- Job: the soft, renewable gripping face on a gripper's steel finger. It holds plastic sprues of 1 to 6 mm without cutting them.
- Datum: the finger's flat seat, 16 mm long and 5.5 mm wide between the chamfers of a 6 mm finger; front is the fingertip.
- Two 2.5 mm holes lie on the centre line, 4.75 mm either side of the middle, countersunk to 3.3 mm at the seat. Each opens 1.1 mm behind the seat into a wider bore: 4.5 mm at the front, 3.5 mm at the rear.
- The finger's sloping back lies 2.1 mm behind the seat at the front hole and 4.6 mm at the rear one.
- The opposite gripping face meets this one 1.2 mm in front of the seat.
- Load: up to 28 N, pressing on the seat. Sprue skin up to 150 °C.
- Operators fit it with pliers and a knife, and should not have to mind which end is which.
- 2,000 a year, plus spares.

A 150 °C sprue calls for FKM, which stands about 200 °C. The pad is moulded, since its fastenings are part of the rubber.

The plate is 16 × 5.9 × 1.2 mm, just inside the finger's width, with 0.4 mm rounded edges at the gripping face. Two studs on the back, 9.5 mm apart, hold it without glue. Each has a 2.5 mm neck and a 3.2 mm head that squeezes through the hole and snaps out behind the shoulder. The necks are moulded 0.95 mm long for a 1.1 mm hole, so they stay stretched and draw the pad onto its seat.

Each stud is moulded with an 11 mm tapered tail for the pliers. Both studs are alike, so the pad fits either way round. After fitting, the tails are cut along an 11° slope that roughly follows the finger's back, leaving the front stud shorter than the rear one.

The model, in build123d:

```python
"""Pad."""

from math import cos, radians, sin, tan
from build123d import *

PAD_L, PAD_W, PAD_T, PAD_R = 16, 5.9, 1.2, 0.4
STUD_PITCH = 9.5
STUD_NECK_D, STUD_NECK_L = 2.5, 1.1  # as stretched in the jaw; both studs are alike, so a new pad fits either way round
STUD_STRETCH = 0.15  # the necks are moulded so much shorter, and draw the pad onto its seat
STUD_HEAD_D, STUD_TOP_D, STUD_END_D = 3.2, 3, 2.2
STUD_L, STUD_CONE_L = 4.2, 0.7
PULL_L, PULL_END_D = 11, 2  # the tail on each stud, by which it is pulled through the jaw
TRIM_ANGLE = 11  # the tails are then drawn taut and cut off along the finger's back


def turned(x, y, angle):
    """The point x, y turned anticlockwise about the origin."""
    a = radians(angle)
    return x * cos(a) - y * sin(a), x * sin(a) + y * cos(a)


TRIM_Z = STUD_L - STUD_PITCH / 2 * tan(radians(TRIM_ANGLE))  # midway between the studs


def moulded_pad():
    """The pad as it leaves the mould and is sold as a spare, with its pull tails."""
    neck_l = STUD_NECK_L - STUD_STRETCH
    with BuildPart() as stud:
        with BuildSketch(Plane.XZ):
            Polygon(
                (0, 0), (STUD_NECK_D / 2, 0), (STUD_NECK_D / 2, neck_l), (STUD_HEAD_D / 2, neck_l),
                (STUD_TOP_D / 2, STUD_L - STUD_CONE_L), (STUD_END_D / 2, STUD_L), (PULL_END_D / 2, STUD_L + PULL_L), (0, STUD_L + PULL_L),
                align=None,
            )
        revolve(axis=Axis.Z)
    with BuildPart() as pad:
        with BuildSketch():
            RectangleRounded(PAD_W, PAD_L, PAD_R + 0.1)
        extrude(amount=-PAD_T)
        fillet(pad.edges().group_by(Axis.Z)[0], PAD_R)
        with GridLocations(0, STUD_PITCH, 1, 2):
            add(stud)
    return pad.part


with BuildPart() as pad:
    add(moulded_pad())
    split(bisect_by=Plane((0, 0, TRIM_Z), z_dir=(0, *turned(0, 1, TRIM_ANGLE))), keep=Keep.BOTTOM)

result = pad.part
```
